Background: a 500 W processor's heat sink has a flat copper base, 95 x 124 mm, with its longer side along the air flow. Design the main block of fins that stands on the middle of it.

- The base's top face is bare for the block, apart from four heat pipes set level into it.
- Smaller fin blocks start 28.85 mm to each side of the centreline and run the same way.
- Air comes from the front through the gaps. Expect about 60 W/m²K in gaps under 2 mm.
- Allow for half the processor's heat, 250 W, through this block.
- The joint to the base must conduct heat over the whole footprint.
- Two blocks a server, 4,000 a year.

Much surface in little width calls for thin sheet. The block has 28 fins of 0.3 mm aluminium 1050 at 2 mm pitch. It is 54.3 mm wide, so the gap to the next block is 1.7 mm, the same as between its own fins. The fins run the base's full 124 mm.

Height stops at 50 mm. With 60 W/m²K on both sides, the tip keeps only about a quarter of the foot's temperature rise, so more height would add little. The area is 28 x 2 x 124 x 50 mm = 0.35 m², about 46 % effective, which gives 250 / (60 x 0.35 x 0.46) = 26 K from foot to air, still to be tested.

The fins are stamped and zipped together. Their folded feet form a closed floor for the solder, and five rows of locks hold the tops at pitch. Nickel plating lets the aluminium take solder.

The part in FreeCAD (millimetres):

```python
"""Centre fins. Zipper fins, stacked along z: a closed foot and locks on top.
x runs with the air, y up from the base's top face; the origin is the foot's front left corner, half the stack's width from the centreline."""

import FreeCAD as App
import Part
from FreeCAD import Vector

SINK_SIZE = (95, 124)
FIN_T, FIN_PITCH, FIN_H = 0.3, 2, 50
LOCK_W = 6

# length, height, fins, places of the locks on top
length, height, count, locks = SINK_SIZE[1], FIN_H, 28, (3.5, 11.5, 62, 112.5, 120.5)
stack_width = (count - 1) * FIN_PITCH + FIN_T

foot = Part.makeBox(length, FIN_T, stack_width)
top_locks = [
    Part.makeBox(LOCK_W, FIN_T, stack_width, Vector(x - LOCK_W / 2, height - FIN_T, 0))
    for x in locks
]
fins = [
    Part.makeBox(length, height, FIN_T, Vector(0, 0, FIN_PITCH * k))
    for k in range(count)
]

result = foot.multiFuse(fins + top_locks).removeSplitter()
Part.show(result)
```
